- The left edge of a hatch opening in a drone's tail boom needs stiffening, and the hatch needs locating and fixing there.
- Datum: the front end of the opening's straight lower edge (the sill), which is 365 mm long and falls 4.7° toward the tail.
- Below the sill is the fuselage skin, above it the hatch; both are 1 mm polycarbonate, flush outside.
- At the sill the outer surface lies 48 mm from the centreline in front and 44 mm at the rear, and curves inward above.
- Two M3 screws come through the hatch, square to its surface, 240 and 311 mm along the sill and about 4 mm above it. They are undone at each service.
- Cross frames leave 0 to 335 mm along the sill free.
- 200 a year.

The piece has to follow a double-curved skin and carry threads at two odd angles. Sintered PA12 gives both in one piece without a tool.

A strip 1.3 mm thick runs from 21 to 319 mm along the sill. Its lower 6 mm is bonded inside the skin. The upper 3 mm stands above the edge, and the hatch drops over it, which locates it sideways. A 1.5 mm flange points inward just below the sill and turns the strip into a tee, far stiffer than the cut edge of the sheet.

Polycarbonate can't hold a thread that is used at every service. Each screw therefore gets a 9 mm boss, square to the surface, with a 4 mm hole for a brass M3 insert. The strip widens to a 15 mm pad round each boss, to spread its load.

CAD program (build123d, mm):

```python
"""Left avionics rail."""

import math
from bisect import bisect
from functools import cache
from build123d import *

WALL = 1
GLUE = 0.1  # bond line
LEAN = 0.05  # draft of the fuselage halves at their joint
HULL = [
    (0, 0, 215, 215, 215, 2, 2),
    (15, 37, 184, 246, 215, 2, 2.1),
    (55, 65, 161, 276, 216, 2.1, 2.3),
    (140, 90, 146, 308, 220, 2.2, 2.7),
    (215, 99, 141, 326, 223, 2.2, 3),
    (320, 103, 140, 339, 226, 2.2, 3),
    (450, 103, 140, 347, 228, 2.2, 3),
    (600, 102, 140, 349, 230, 2.2, 3),
    (750, 98, 143, 344, 234, 2.1, 3),
    (860, 93, 153, 336, 238, 1.9, 2.8),
    (1040, 77, 180, 322, 246, 2, 2.5),
    (1220, 58, 208, 307, 254, 2.1, 2.2),
    (1300, 47, 219, 299, 257, 2.1, 2.1),
    (1360, 38, 225, 294, 258, 2, 2),
    (1440, 30, 230, 288, 259, 2, 2),
    (1513, 27, 231, 287, 259, 2, 2)]
NOSE_SEAM = 140
AVIONICS_HATCH = ((860, 318), (1224, 288))  # station and height of its sill's two ends
AVIONICS_SCREWS = [(1100, 53), (1170, 51), (1212, 70)]
AVIONICS_RAIL = (21, 319)  # along the sill


def between(keys, rows, key):
    """The row at that key, on smooth curves that pass through the rows and never overshoot them."""
    k = min(max(bisect(keys, key) - 1, 0), len(keys) - 2)
    h = keys[k + 1] - keys[k]
    t, row = (key - keys[k]) / h, []
    for column in zip(*rows):
        rates = [(b - a) / (q - p) for a, b, p, q in zip(column, column[1:], keys, keys[1:])]
        slopes = [rates[0], *(2 * p * q / (p + q) if p * q > 0 else 0 for p, q in zip(rates, rates[1:])), rates[-1]]
        row.append((1 + 2 * t) * (1 - t) ** 2 * column[k] + t * (1 - t) ** 2 * h * slopes[k] + t * t * (3 - 2 * t) * column[k + 1] + t * t * (t - 1) * h * slopes[k + 1])
    return row


def steps(start, end, count):
    return [start + (end - start) * k / count for k in range(count + 1)]


def spline(points, tangents=None):
    return Edge.make_spline(points, tangents, parameters=list(range(len(points))), scale=False)


def slab(x, y, z):
    """A box between the given pairs of coordinates."""
    return Solid.make_box(abs(x[1] - x[0]), abs(y[1] - y[0]), abs(z[1] - z[0]), Plane((min(x), min(y), min(z))))


def peg(place, diameter, start, end):
    """A cylinder along the z of a place."""
    return Solid.make_cylinder(diameter / 2, end - start, Plane(place).offset(start))


def aimed(origin, way, x_way=None):
    return Plane(origin, x_dir=x_way, z_dir=way).location


def oval_point(row, angle, lean):
    width, belly, crown, widest, above, below = row
    c, s = math.cos(math.radians(angle)), math.sin(math.radians(angle))
    power, height = (above, crown - widest) if s > 0 else (below, widest - belly)
    r = (abs(c) ** power + abs(s) ** power) ** (-1 / power)
    return width * r * c, widest + (height - lean * abs(width * r * c)) * r * s


def oval_flank(station, row, lean, side=1):
    points = [Vector(side * x, -station, z) for x, z in (oval_point(row, angle, lean) for angle in steps(-90, 90, 16))]
    return spline(points, [Vector(side, 0, lean) * abs(points[1].X), Vector(-side, 0, lean) * abs(points[-2].X)])


def oval(station, row, lean=0):
    return Wire([oval_flank(station, row, lean, side) for side in (1, -1)])


def hull_row(station, inset=0):
    width, belly, crown, *rest = between([math.sqrt(r[0]) for r in HULL], [r[1:] for r in HULL], math.sqrt(station))
    inset *= min(1, width / 80) if station < NOSE_SEAM else 1
    return (width - inset, belly + inset, crown - inset, *rest)


def on_hull(station, angle, depth=0):
    """A place on the fuselage's skin or that far under it, with z pointing outward."""
    def point(s, a):
        x, z = oval_point(hull_row(s), a, LEAN)
        return Vector(x, -s, z)
    aft = point(station + 1, angle) - point(station - 1, angle)
    way = (point(station, angle + 0.5) - point(station, angle - 0.5)).cross(aft).normalized()
    return aimed(point(station, angle) - way * depth, way, aft.cross(way).normalized())


def hull_stations(start, end):
    """Closer together toward nose and tail, where the lines bend most."""
    cuts = [start, *(s for s in (HULL[4][0], HULL[12][0]) if start + 15 < s < end - 15), end]
    return [start, *(s for a, b in zip(cuts, cuts[1:]) for s in steps(a, b, max(3, round((b - a) / (28 if 200 < a < 1200 else 12))))[1:])]


@cache
def hull(inset, start, end):
    """The fuselage's body between two stations, so far under its skin."""
    return Solid.make_loft([oval(s, hull_row(s, inset), LEAN) for s in hull_stations(start, end)])


(SILL_FRONT, SILL_HIGH), (SILL_BACK, SILL_LOW) = AVIONICS_HATCH
AVIONICS_SILL = Pos(0, -SILL_FRONT, SILL_HIGH) * Rot(math.degrees(math.atan2(SILL_HIGH - SILL_LOW, SILL_BACK - SILL_FRONT)), 0, 0)


def avionics_hull(inset, past):
    """From the sill's front end."""
    return AVIONICS_SILL.inverse() * hull(inset, SILL_FRONT - past, SILL_BACK + past)


LINING = WALL + GLUE
INSERT_DEPTH = WALL + 0.5  # an insert lies just under the face of its boss


def insert_hole(place, thread, length):
    return peg(place, thread + 1, -length - 2, 2)


@cache
def make_right_avionics_rail():
    """Stiffens the opening's edge; its lip locates the hatch, which is screwed to its two bosses."""
    run = (-AVIONICS_RAIL[0], -AVIONICS_RAIL[1])
    seats = [AVIONICS_SILL.inverse() * on_hull(*at, INSERT_DEPTH) for at in AVIONICS_SCREWS[:2]]
    with BuildPart() as rail:
        add([slab((0, 80), run, (-6, 3)), *(peg(seat, 15, -6, 3) for seat in seats)])
        add(avionics_hull(LINING + 1.3, 10), mode=Mode.SUBTRACT)
        with BuildPart():
            add(slab((0, 80), run, (-4, -2.5)))
            add(avionics_hull(7, 10), mode=Mode.SUBTRACT)
        add([peg(seat, 9, -7, 2) for seat in seats])
        add(avionics_hull(LINING, 5), mode=Mode.INTERSECT)
        add([insert_hole(seat, 3, 6) for seat in seats], mode=Mode.SUBTRACT)
    return rail.part


part = make_right_avionics_rail()

result = mirror(part, Plane.YZ)
```
